Design the winding for one tooth of a servo motor's stator. It needs 45 turns and carries 8.35 A continuously, at no more than 7 A/mm².

It is wound on a bobbin. The sleeve is 16.2 mm wide and 54.4 long, with 2.2 mm corners. Its cheeks' inner faces lie at 51.3 and 65.6 mm from the motor's axis, and reach 36 mm either way from the tooth's middle. The next coils begin at planes through the axis, 15° to each side, and a 0.25 mm insulating strip must still fit between neighbours.

Both ends leave to the rear, parallel to the axis, through a 2 mm board that lies on the cheeks' ends, and are soldered behind it. The motor has twelve coils, so 144,000 are wound a year.

Current sets the wire. At 1.2 mm it would run at 7.4 A/mm², over the limit; 1.3 mm copper runs at 6.3. Over the enamel it measures 1.4 mm.

The slot is a wedge, so the layers hold 10, 8, 8, 8, 8 and 4 wires. The first and the last of these 46 are the leads, one on either side of the tooth, so each side carries 45. The short top layer lies at the outer cheek, where there is most room. Each layer lies in the grooves of the one below, 1.21 mm higher. Stacked square at 1.43, the fifth layer would cross the 15° plane. Nested, it stays about 0.3 mm clear, which leaves room for the strip.

All steps from turn to turn are made in the two front bends, so the sides stay straight and nest fully. The upper layers leave a lane at the inner cheek, through which the first lead gets out. The ends stand 34.7 mm from the middle, inside the cheeks. Both leads run to 39.5 mm, 1.5 beyond the board, for soldering. A programmed winder bends the wire straight onto the bobbin.

The part in CadQuery (millimetres):

```python
"""Coil."""

import cadquery as cq

sheet_t = 0.5
sheets = 100
stack_l = sheets * sheet_t  # packs are stacked to height, within half a sheet
shoe_r = 50.2
cheek_t = 1.1
wire_d = 1.4
wire_pitch, layer_pitch, cross_share, first_bend_r, bend_centre, lead_h = 1.43, 1.21, 0.2, 2.95, 5.9, 14.5
first_turn_r = shoe_r + cheek_t + wire_pitch / 2
winding = (10, 8, 8, 8, 8, 4)  # wires in each layer; the first and the last are the leads, which complete the 45th turn


def coil_wires():
    """Each wire's layer, and its place along the tooth. A layer lies in the grooves of the one below, and leaves a lane at the inner cheek for the first lead."""
    wires, x = [], first_turn_r - wire_pitch
    for layer, count in enumerate(winding):
        for k in range(count):
            x += (-1) ** layer * wire_pitch / (2 if layer and not k else 1)
            wires.append((layer, x))
    return wires


def coil_bends():
    """The wire's bends as (start, end, radius). It travels along the tooth, and climbs a layer, in the two front bends, where the layers stand further apart."""
    bends, wires = [], coil_wires()
    for (last_layer, last_x), (layer, x) in zip(wires, wires[1:]):
        turns_outward = layer > last_layer and x > last_x
        cross_x = min(last_x, x) + cross_share * wire_pitch if layer == last_layer else last_x - turns_outward * wire_pitch
        long = stack_l / 2 + first_bend_r + layer * layer_pitch
        for side, end, level, x_from, x_to, eased in ((1, -1, last_layer, last_x, cross_x, turns_outward), (-1, -1, layer, cross_x, x, 0), (-1, 1, layer, x, x, layer), (1, 1, layer, x, x, layer)):
            wide, radius = bend_centre + first_bend_r + level * layer_pitch, first_bend_r + eased * layer_pitch
            first, second = ((side * wide, end * (long - radius)), (side * (wide - radius), end * long))[::-side * end]
            bends.append((cq.Vector(x_from, *first), cq.Vector(x_to, *second), radius))
    return bends[:-2]


coil_leads = [cq.Vector(p.x, p.y, stack_l / 2 + lead_h) for p in (coil_bends()[0][0], coil_bends()[-1][1])]

edges, reached = [], coil_leads[0]
for start, end, radius in coil_bends():
    out, travel = cq.Vector(1, 0, 0).cross((start - reached).normalized()), start.x - end.x
    if travel:
        quarter = cq.Wire.makeHelix(4 * abs(travel), abs(travel), radius, lefthand=travel < 0).Edges()[0]
    else:
        quarter = cq.Edge.makeCircle(radius, angle1=0, angle2=90)
    bend_plane = cq.Plane(start - out * radius, xDir=out, normal=(1 if travel < 0 else -1, 0, 0))
    edges += [cq.Edge.makeLine(reached, start), quarter.moved(cq.Location(bend_plane))]
    reached = end
edges.append(cq.Edge.makeLine(reached, coil_leads[1]))
path = cq.Wire.assembleEdges(edges)

result = (
    cq.Workplane(cq.Plane(coil_leads[0], normal=(0, 0, -1)))
    .circle(wire_d / 2)
    .sweep(path, isFrenet=True, transition="transformed")
)
```
